Left foot structure of a 2.1 kg walking robot. Datum: floor point under the ankle; x outward, y to the heel, z up.

- A 1 mm sole is glued underneath, so the structure starts at z = 1.
- The roll drive's case lies on the foot: x ±20, y −45 to −19, z 3 to 23.
- The drive's mount stands at z = 3, with M2 threads at x −9 and −2.5, y −11 and −2.5.
- The roll axis runs along y at x = 10, z = 13. A 20 mm disc turns on it from y = −14.5 to −10.
- At the heel the foot holds an 8 mm flanged bearing on that axis; the flange's inner face is at y = 25.6.
- Behind y = −12 the ankle rolls 25° each way. Its inner side comes down to z = 5.6 at x = −24.
- Load: 21 N, anywhere from 50 mm ahead of the ankle to 25 mm behind; up to 23 N on the heel bearing.
- Dry smooth floor, frequent falls. 100 a year.

The foot must be low, stiff and hold a bearing in line with the drive. A tray of 2 mm 5052-H32, laser-cut and folded, does this without tooling.

It is 48 mm wide and 76.6 mm long. Rims up to z = 12 stiffen the floor. The inner rim ends at y = −13.5, because the rolling ankle comes down to z = 5.6 behind that and would hit it. The corners stay open, so the four walls fold without meeting.

The heel wall rises to 20.5 mm round the axis. That leaves 3.5 mm of metal above the 8.03 mm bearing seat, which is reamed after folding.

The turning disc just reaches the floor's top face, so a 10 × 8 mm opening clears it. Two larger windows save weight and are closed by the sole. The mount's four screws are countersunk from below, so that the sole lies flat.

The model, in CadQuery:

```python
"""Foot left."""

import math
import cadquery as cq

FRAME = 2
M2_CLEAR = 2.4
M2_SUNK = 4.6
SERVO_L = 40
SERVO_W = 20
SERVO_NOSE = 10
BEARING_D = 8
BEARING_W = 4
BEARING_LIP = 0.9
BOND = 0.03  # a bearing slides into its place, and a retaining compound holds it
BEARING_SEAT = BEARING_D + BOND  # in the heel wall, reamed after folding
STANDOFF_L = 6
ANKLE_FRONT = -12
HEEL_Y = 16.5
SOLE = 1
FOOT_W = 48
FOOT_RIM = 12
FOOT_CORNER = 7
TOE = -51
ROLL_X, ROLL_Z = SERVO_L / 2 - SERVO_NOSE, SOLE + FRAME + SERVO_W / 2
HEEL = HEEL_Y + STANDOFF_L + BEARING_W - BEARING_LIP
FOOT_SCREWS = [(x, y) for x in (-9, -2.5) for y in (-11, -2.5)]
FOOT_WINDOWS = [((0, -30), (28, 22)), ((0, 10.5), (28, 13))]  # closed by the sole

x, low, r = FOOT_W / 2, SOLE + 2 * FRAME, 2 * FRAME
lip, rim = x - FOOT_CORNER, (TOE + FOOT_CORNER, HEEL - FOOT_CORNER)


def window(middle, size, radius):
    return (
        cq.Workplane("XY", origin=(*middle, SOLE))
        .rect(*size)
        .extrude(FRAME)
        .edges("|Z")
        .fillet(radius)
    )


def bend(plane, outer, s):
    """The section of the bend between the floor and a wall with its outer face at outer; s is the outward direction."""
    centre, k = outer - s * r, math.sqrt(0.5)
    return (
        plane.moveTo(centre, SOLE)
        .threePointArc((centre + s * r * k, low - r * k), (outer, low))
        .lineTo(centre + s * FRAME, low)
        .threePointArc((centre + s * FRAME * k, low - FRAME * k), (centre, SOLE + FRAME))
        .close()
    )


foot = (
    cq.Workplane("XY", origin=(0, 0, SOLE))
    .polyline([
        (lip, TOE + r), (x - r, rim[0]), (x - r, rim[1]), (lip, HEEL - r),
        (-lip, HEEL - r), (r - x, rim[1]), (r - x, rim[0]), (-lip, TOE + r),
    ])
    .close()
    .extrude(FRAME)
    .cut(window((ROLL_X, ANKLE_FRONT - 0.5), (10, 8), 1))  # under the turning disc
)
for middle, size in FOOT_WINDOWS:
    foot = foot.cut(window(middle, size, 3))

for s, end in ((1, rim[1]), (-1, ANKLE_FRONT - 1.5)):  # the inner rim stops short of the rolling ankle
    length = end - rim[0]
    side = (
        cq.Workplane("XY", origin=(s * (x - FRAME / 2), rim[0], low))
        .box(FRAME, length, FOOT_RIM - low, centered=(True, False, False))
        .edges("|X and >Z")
        .fillet(3)
    )
    foot = foot.union(bend(cq.Workplane("XZ", origin=(0, end, 0)), s * x, s).extrude(length)).union(side)

for outer, s in ((TOE, -1), (HEEL, 1)):
    foot = foot.union(bend(cq.Workplane("YZ", origin=(-lip, 0, 0)), outer, s).extrude(2 * lip))

toe = (
    cq.Workplane("XY", origin=(0, TOE + FRAME / 2, low))
    .box(2 * lip, FRAME, FOOT_RIM - low, centered=(True, True, False))
    .edges("|Y and >Z")
    .fillet(3)
)

top = ROLL_Z + 7.5
heel = (
    cq.Workplane("XZ", origin=(0, HEEL, 0))
    .polyline([(-lip, low), (lip, low), (lip, top), (4, top), (-4, FOOT_RIM), (-lip, FOOT_RIM)])
    .close()
    .moveTo(ROLL_X, ROLL_Z)
    .circle(BEARING_SEAT / 2)
    .extrude(FRAME)
)
for u, v, radius in ((lip, top, 6), (4, top, 5), (-4, FOOT_RIM, 4), (-lip, FOOT_RIM, 3)):
    corner = cq.selectors.NearestToPointSelector((u, HEEL - FRAME / 2, v))
    heel = heel.edges("|Y").edges(corner).fillet(radius)

foot = foot.union(toe).union(heel)

# For ISO 10642 M2.
underside = cq.Workplane(cq.Plane(origin=(0, 0, SOLE), xDir=(1, 0, 0), normal=(0, 0, -1)))
result = (
    foot.copyWorkplane(underside)
    .pushPoints([(u, -v) for u, v in FOOT_SCREWS])
    .cskHole(M2_CLEAR, M2_SUNK, 90, depth=FRAME)
)
```
